- Encloses the encoder at the rear of a servo motor and carries its cable socket. IP67, coolant all round; it must be earthed to the motor.
- Datum: the rear shield's face and the shaft axis.
- Shield: M4 threads at radius 48.5, at 45° and every 90°. Its face reaches 64.8 above the axis, and is 79 mm wide there. A 1.5 mm gasket lies between and wants a fifth of squeeze.
- Encoder: its foot is 80 mm across and stands 3 mm high; the rest is 62 mm across and reaches 41.3.
- Socket: faces up, its middle 25 behind the datum. Barrel 28.6 mm, reaching 15.5 below its flange with the solder cups; flange 38 mm square, M3 screws on a 29.4 mm square.
- The lead's loops under it rise to 46.5 from the axis.
- Room: 70 mm to the rear, 65 mm to each side.
- 20,000 a year.

A closed pot with a tower suits die casting, in A380, at this volume. One slide forms the socket's hole.

The bore is 80.6 mm, 0.3 clear of the encoder's foot all round. Inside, the end wall leaves 1.7 behind the encoder. The round wall is 3 mm thick.

The loops at 46.5 and 15.5 of socket put the seat at 62 at least, so I set it at 65. The tower is 37 mm wide inside at its mouth, which clears barrel and screws. Its roof is at least 5 mm thick to hold M3 threads, and its top is milled flat, because the socket's gasket is thin and a cast face with draft would leak. The M3 holes go through the roof, so their screws need sealing heads.

Under each of the four lugs a foot of 7.8 mm stands 1.2 mm proud. The feet rest on the shield, so they set the gasket's squeeze, and left unpainted they earth the cover.

The model, in CadQuery:

```python
"""Encoder cover. Z is the shaft's axis, pointing to the rear, and Y points up.

The origin lies on the cover's joint face, 1.2 behind the rear shield's face; the feet reach forward to that face.
A size named ..._AT is a station: so far behind the face of the motor's front flange.
"""

import math
import cadquery as cq

STOCK = 0.5  # on cast faces that are machined
DRAFT_OUT = 1.5
DRAFT_IN = 3
CLEARANCE = {2: 2.4, 2.5: 2.9, 3: 3.4, 4: 4.5, 5: 5.5, 6: 6.6}
GASKET = 1.2
FRAME_AT, FRAME_LENGTH = 13, 121
REAR_AT = FRAME_AT + FRAME_LENGTH
REAR_T = 5
CAP_AT, END_AT = REAR_AT + REAR_T + GASKET, 185
CAP_BORE, CAP_WALL, CAP_RIM_W, CAP_RIM_T = 80.6, 3, 4.5, 5
CAP_M = 4
CAP_SCREW_R = 48.5
CAP_ANGLE = 45
CAP_LUG_D = 11
CAP_FOOT_D = 7.8
TOWER_W, TOWER_TOP, TOWER_ROOF = 43, 65, 5
SIGNAL_AT = 164
SIGNAL_SHELL = (38, 29.4, 31.8, 28.6)  # shell 20, thread 1 1/4-18 UNEF
SHELL_M = 3
SHELL_PLAY = 0.6


def lean(height, degrees):
    return height * math.tan(math.radians(degrees))


def polar(r, degrees):
    return r * math.cos(math.radians(degrees)), r * math.sin(math.radians(degrees))


def circle_of(r, count, first=0):
    return [polar(r, first + 360 * k / count) for k in range(count)]


def square_of(side):
    return [(sx * side / 2, sy * side / 2) for sx, sy in ((1, 1), (-1, 1), (-1, -1), (1, -1))]


def rounds(spots, d, z, height, degrees):
    """Like round bodies drawn up (or down) from that level, narrowing by the draft; a negative draft widens them."""
    length = abs(height)
    body = cq.Solid.makeCone(
        d / 2,
        d / 2 - lean(length, degrees),
        length,
        cq.Vector(0, 0, 0),
        cq.Vector(0, 0, math.copysign(1, height)),
    )
    return cq.Workplane("XY", origin=(0, 0, z)).pushPoints(spots).eachpoint(lambda loc: body.moved(loc))


CAP_SCREWS = circle_of(CAP_SCREW_R, 4, CAP_ANGLE)
CAP_L, CAP_RIM_TOWER = END_AT - CAP_AT, TOWER_W + 2 * (CAP_RIM_W - CAP_WALL)
TOWER_CAST = TOWER_TOP + STOCK + lean(CAP_L, DRAFT_OUT)
SIGNAL_SCREWS = [(x, SIGNAL_AT - CAP_AT + z) for x, z in square_of(SIGNAL_SHELL[1])]


def keyhole(r, width, top, corner, root=3):
    """The encoder cover's outline: a round with the receptacle's tower on top."""
    side = width / 2
    # Centre of the root radius, and where that radius meets the round
    root_x = side + root
    root_y = math.sqrt((r + root) ** 2 - root_x**2)
    x, y = root_x * r / (r + root), root_y * r / (r + root)
    return (
        cq.Workplane("XY")
        .moveTo(side, root_y)
        .lineTo(side, top - corner)
        .tangentArcPoint((side - corner, top), relative=False)
        .lineTo(-side + corner, top)
        .tangentArcPoint((-side, top - corner), relative=False)
        .lineTo(-side, root_y)
        .tangentArcPoint((-x, y), relative=False)
        .threePointArc((0, -r), (x, y))
        .tangentArcPoint((side, root_y), relative=False)
        .close()
    )


def cap_room():
    return (
        keyhole(CAP_BORE / 2, TOWER_W - 2 * CAP_WALL, TOWER_TOP - TOWER_ROOF, 3)
        .extrude(CAP_L - CAP_WALL, taper=DRAFT_OUT)
        .faces(">Z")
        .edges()
        .fillet(1)
    )


def cap_rim():
    # Each slot runs through the centre and forms two opposite lugs
    slot_l = 2 * CAP_SCREW_R + CAP_LUG_D
    plate = (
        keyhole(CAP_BORE / 2 + CAP_RIM_W, CAP_RIM_TOWER, TOWER_CAST, 3)
        .extrude(-1)
        .union(cq.Workplane("XY").slot2D(slot_l, CAP_LUG_D, CAP_ANGLE).extrude(-1))
        .union(cq.Workplane("XY").slot2D(slot_l, CAP_LUG_D, CAP_ANGLE + 90).extrude(-1))
    )
    # The plate's top face gives the rim one outline, so that the draft runs round rim and lugs together
    return plate.faces(">Z").wires().toPending().extrude(CAP_RIM_T, combine=False, taper=DRAFT_OUT)


def signal_core():
    """The hole of the encoder's receptacle, which a slide forms."""
    r, height = (SIGNAL_SHELL[3] + SHELL_PLAY) / 2, TOWER_ROOF + 5
    core = cq.Solid.makeCone(
        r,
        r + lean(height, DRAFT_IN),
        height,
        cq.Vector(0, TOWER_TOP - TOWER_ROOF - 2, SIGNAL_AT - CAP_AT),
        cq.Vector(0, 1, 0),
    )
    return cq.Workplane(obj=core)


def encoder_cover_casting():
    return (
        keyhole(CAP_BORE / 2 + CAP_WALL, TOWER_W + 1, TOWER_CAST, 3)
        .extrude(CAP_L, taper=DRAFT_OUT)
        .faces(">Z")
        .edges()
        .fillet(1.2)
        .union(cap_rim())
        .cut(cap_room())
        .cut(signal_core())
        # A foot under each lug stands on the rear shield: it sets the gasket's squeeze and earths the cover
        .union(rounds(CAP_SCREWS, CAP_FOOT_D, 0, -GASKET, DRAFT_IN))
        .cut(rounds(CAP_SCREWS, CLEARANCE[CAP_M], CAP_RIM_T, -CAP_RIM_T - GASKET, -DRAFT_IN))
    )


tower_face = cq.Workplane("XZ", origin=(0, TOWER_TOP, 0))

cap = (
    encoder_cover_casting()
    .cut(tower_face.rect(120, 120).extrude(-10))
    .cut(tower_face.pushPoints(SIGNAL_SCREWS).circle(SHELL_M / 2).extrude(TOWER_ROOF + 3))
)

result = cap
```
